- First gear on a small brushed motor that drives one track of a toy robot.
- Datum: the motor's front face and shaft axis.
- Shaft: 1.5 mm across, with a flat 0.25 mm deep. The flat starts at a shoulder 1.4 mm from the face, and the shaft ends at 4.8 mm.
- Mating gear: nylon, 41 teeth, module 0.5, 20 degree pressure angle, shift -0.45. Its axis is 12.5 mm away, and its teeth lie from 1.6 to 4.0 mm.
- The housing's wall is at 5.3 mm. Behind the gear, the motor's bearing boss, 5 mm across, and a housing rib round it reach 1.2 mm.
- Stall torque 2.5 N mm, 9,000 rpm free, reversing often.
- Pressed on at the factory, never removed, unlubricated.
- 60,000 a year.

A centre distance of 12.5 mm at module 0.5 makes 50 teeth in all, so 9 fall to this gear. So few would be undercut at the root: with a 20 degree pressure angle, 9 teeth want a shift of (17 - 9) / 17 = 0.47. I use +0.45, which matches the mate's -0.45 and leaves 1.1 mm of wall between root and bore.

The bore copies the shaft with its flat, so reversing torque does not rely on friction. It is 0.04 mm tight on the round, to stay put along the shaft. A cone at the inner end leads the shaft in. It also cuts back the bore's flat, so the shaft's shoulder would stop the gear 0.15 mm too deep, only 0.05 mm from the boss and the rib, where the shaft's end float could make it rub. The press must therefore be set to stop with 0.4 mm of shaft standing out of the gear, which leaves 0.2 mm behind it. At 3.0 mm long it overlaps the mating teeth on both sides.

Stall puts 2.5 / 2.25 = 1.1 N on a tooth, which is little for acetal, and acetal runs dry against the nylon wheel. It is moulded with all its teeth in one half and filled by three pin gates round the bore, at the outer end.

The part in build123d (millimetres):

```python
"""Motor pinion. Z runs along the shaft, away from the motor, whose front face lies at z = 21.0."""

import math
from build123d import *

U = 8.0  # the toy's grid; here it sizes cuts and the housing
PLAY = 0.2  # the housing is this much narrower than its grid size
GRIP = 0.02
MOTOR_PINION = (0.5, 9, 0.45, 2.9, 1.85)
PRESSURE_ANGLE, BACKLASH = 20, 0.16  # backlash of a pair, in modules
PINION_GATES = (3, 1.35)
DIMPLE_D = 0.9
DIMPLE = 0.1
CASE_X = 3.5 * U - PLAY / 2
MOTOR_PINION_X = (22.4, 25.4)
MOTOR_SHAFT_D = 1.5
SHAFT_FLAT = 0.25


def turned(points):
    """A solid of revolution about Z through (radius, z) points."""
    with BuildPart() as body:
        with BuildSketch(Plane.XZ):
            Polygon(*points, align=None)
        revolve(axis=Axis.Z)
    return body.part


def gate_spots(gates, z):
    """Where pin gates enter the gear's end face, evenly spaced round its bore."""
    count, radius = gates
    return [tuple(Vector(radius, 0, z).rotate(Axis.Z, 360 * (k + 0.5) / count)) for k in range(count)]


def dimples(gates, z):
    """Sinks the gates' dimples into the piece being built."""
    with Locations(*gate_spots(gates, z)):
        Cylinder(DIMPLE_D / 2, 2 * DIMPLE, mode=Mode.SUBTRACT)


def teeth(module, count, shift, tip, root):
    """An involute gear's outline, one tooth on +X."""
    angle = math.radians(PRESSURE_ANGLE)
    base = module * count / 2 * math.cos(angle)
    involute = lambda a: math.tan(a) - a
    thick = math.pi / 2 + 2 * shift * math.tan(angle) - BACKLASH / 2
    half = lambda r: thick / count + involute(angle) - involute(math.acos(min(base / r, 1)))
    polar = lambda r, a: (r * math.cos(a), r * math.sin(a))
    foot = max(base, root)
    flank = (foot, foot + (tip - foot) * 0.4, tip)
    step = 2 * math.pi / count
    with BuildLine() as tooth:
        for way in (-1, 1):
            ThreePointArc(*[polar(r, way * half(r)) for r in flank])
            if root < foot:
                Line(polar(root, way * half(foot)), polar(foot, way * half(foot)))
        Line(polar(tip, -half(tip)), polar(tip, half(tip)))
        Line(polar(root, half(foot)), polar(root, step - half(foot)))
    return Face(Wire([edge.rotate(Axis.Z, 360 * k / count) for k in range(count) for edge in tooth.edges()]))


def shaft_section(less=0.0):
    """The motor shaft's end, with its flat toward +X."""
    with BuildSketch() as section:
        Circle((MOTOR_SHAFT_D - less) / 2)
        with Locations((MOTOR_SHAFT_D / 2 - SHAFT_FLAT, 0)):
            Rectangle(U, U, align=(Align.MIN, Align.CENTER), mode=Mode.SUBTRACT)
    return section.sketch


low, high = MOTOR_PINION_X
with BuildPart() as part:
    extrude(teeth(*MOTOR_PINION).moved(Pos(0, 0, low)), amount=high - low)
    extrude(shaft_section(2 * GRIP), amount=CASE_X, mode=Mode.SUBTRACT)
    add(turned([(0, low), (MOTOR_SHAFT_D / 2 + 0.15, low), (0, low + MOTOR_SHAFT_D / 2 + 0.15)]), mode=Mode.SUBTRACT)
    dimples(PINION_GATES, high)

result = part.part
```
